Between a servo motor's front plate and its tubular housing sits a collar that joins the two. Measure from its front face, angles anticlockwise from the right seen from the rear.

- Front plate: 90 square, with a 57.95 spigot reaching 10.3 in. An O-ring in a groove round the spigot, 2 to 3.3 in, seals against the collar. Its M4 screws reach 8 in, on a 92 circle at 57, 147, 237 and 327°.
- Four M6 mounting screws pass through on a 100 circle at 45°, heads behind.
- Housing: starts at 10, bore 72, 6 deep.
- Four M3 tie rods come from the rear on a 65 circle at 40, 140, 220 and 320°. Their tips reach 5.5 from the front face, and each pulls with up to 3,000 N. Insulating tubes, 4 outside, surround them and need a seat.
- A 3 mm dowel at x -23.5, y 34 lines up all three parts.

Splash must not get in at the joints. Make it for 1,200 motors a year.

The tie rods decide the depth. A 10 mm flange alone would give them little thread, so their holes start in the rear spigot, 5.5 long. After a 1.5 seat for the tube, 8.5 of M3 thread is engaged: 3,000 / (π × 3 × 8.5 × 0.5) = 75 MPa in shear, about half of what aluminium 6061-T6 yields at. The holes stay blind, so no water passes along a rod.

The collar is turned on both sides from square bar, then drilled and tapped. Its 58 bore takes the plate's spigot and is plain, for the O-ring there to seal on. Its own spigot is 71.95, and a groove 0.75 deep there squeezes 1 mm O-ring cord by 22% in the housing.

The outline is the plate's 90 square with corners turned to 116, and 7 mm holes let the M6 screws through. The dowel's hole is 2.98, so the dowel stays in this part.

The part in CadQuery (millimetres):

```python
"""Collar. z runs to the rear and y up; z = 0 is 10 ahead of the collar's front face, which lies at z = PLATE_T."""

import math
import cadquery as cq

FLANGE = 90
FLANGE_CORNER_D = 116
MOUNT_CIRCLE, MOUNT_D = 100, 7
MOUNT_ANGLES = (45, 135, 225, 315)
PLATE_T, COLLAR_T, COLLAR_CHAMFER = 10, 10, 1.2
SCREW_CIRCLE, SCREW_LEAD = 92, 12
SCREW_ANGLES = tuple(a + SCREW_LEAD for a in MOUNT_ANGLES)
SCREW_D = 4
LEAD_IN = 0.5
DRILL_POINT = 0.18  # of the diameter, at 140 degrees
TAP_RUN = 1.5  # drilled hole left under a tap
SMALL_PITCH = 0.5
SPIGOT_PLAY = 0.05  # off each spigot's diameter
PLATE_SPIGOT_D = 58
RING_DEPTH = 0.75
RING_W = 1.3
COLLAR_RING_AT = 22
HOUSING_AT = PLATE_T + COLLAR_T
SEAT_D = 72
COLLAR_SPIGOT_L = 5.5
DOWEL_D = 3
DOWEL_XY = (-23.5, 34)
DOWEL_PRESS = 0.02
ROD_D = 3
ROD_CIRCLE = 65
ROD_ANGLES = (40, 140, 220, 320)
ROD_TAP_DEPTH = 11
TUBE_SEAT_D = 4.05
TUBE_SEAT_L = 1.5


def polar(radius, angle):
    return radius * math.cos(math.radians(angle)), radius * math.sin(math.radians(angle))


def on_circle(diameter, angles):
    return [polar(diameter / 2, a) for a in angles]


def turned(*outlines):
    """The face between (diameter, z) points, revolved about z."""
    points = [(d / 2, z) for outline in outlines for d, z in outline]
    return cq.Workplane("XZ").polyline(points).close().revolve(360, (0, 0, 0), (0, 1, 0))


def groove(mouth_d, floor_d, z, width):
    return turned([(mouth_d, z), (floor_d, z), (floor_d, z + width), (mouth_d, z + width)])


def blind_hole(diameter, depth, thread=None):
    """A drilled hole from z = 0 down, with the drill's point; thread: (diameter, depth) of a tap in it."""
    mouth = [(thread[0], 0), (thread[0], -thread[1]), (diameter, -thread[1])] if thread else [(diameter, 0)]
    return turned([(0, 0), *mouth, (diameter, -depth), (0, -depth - DRILL_POINT * diameter)])


SPIGOT_D = SEAT_D - SPIGOT_PLAY
COLLAR_END = HOUSING_AT + COLLAR_SPIGOT_L
COLLAR_REAR = [(SPIGOT_D - 2 * LEAD_IN, COLLAR_END), (SPIGOT_D, COLLAR_END - LEAD_IN), (SPIGOT_D, HOUSING_AT),
               (FLANGE_CORNER_D - 2 * COLLAR_CHAMFER, HOUSING_AT), (FLANGE_CORNER_D, HOUSING_AT - COLLAR_CHAMFER)]
COLLAR_MOUTH = [(PLATE_SPIGOT_D + 2 * LEAD_IN, PLATE_T), (PLATE_SPIGOT_D, PLATE_T + LEAD_IN)]

flange = (
    cq.Workplane("XY")
    .rect(FLANGE, FLANGE)
    .pushPoints(on_circle(MOUNT_CIRCLE, MOUNT_ANGLES))
    .circle(MOUNT_D / 2)
    .extrude(COLLAR_END)
)
screw_holes = (
    cq.Workplane("XY")
    .pushPoints(on_circle(SCREW_CIRCLE, SCREW_ANGLES))
    .circle(SCREW_D / 2)
    .extrude(COLLAR_END)
)
dowel_hole = cq.Workplane("XY").center(*DOWEL_XY).circle((DOWEL_D - DOWEL_PRESS) / 2).extrude(COLLAR_END)
tube_seats = (
    cq.Workplane("XY", origin=(0, 0, COLLAR_END))
    .pushPoints(on_circle(ROD_CIRCLE, ROD_ANGLES))
    .circle(TUBE_SEAT_D / 2)
    .extrude(-TUBE_SEAT_L)
)
rod_hole = blind_hole(ROD_D - SMALL_PITCH, ROD_TAP_DEPTH + TAP_RUN, (ROD_D, ROD_TAP_DEPTH))

collar = (
    turned(COLLAR_REAR, [(FLANGE_CORNER_D, PLATE_T)], COLLAR_MOUTH, [(PLATE_SPIGOT_D, COLLAR_END)])
    .cut(groove(SPIGOT_D, SPIGOT_D - 2 * RING_DEPTH, COLLAR_RING_AT, RING_W))
    .intersect(flange)
    .cut(screw_holes)
    .cut(dowel_hole)
)
for x, y in on_circle(ROD_CIRCLE, ROD_ANGLES):
    collar = collar.cut(rod_hole.translate((x, y, COLLAR_END)))
collar = collar.cut(tube_seats)

result = collar
```
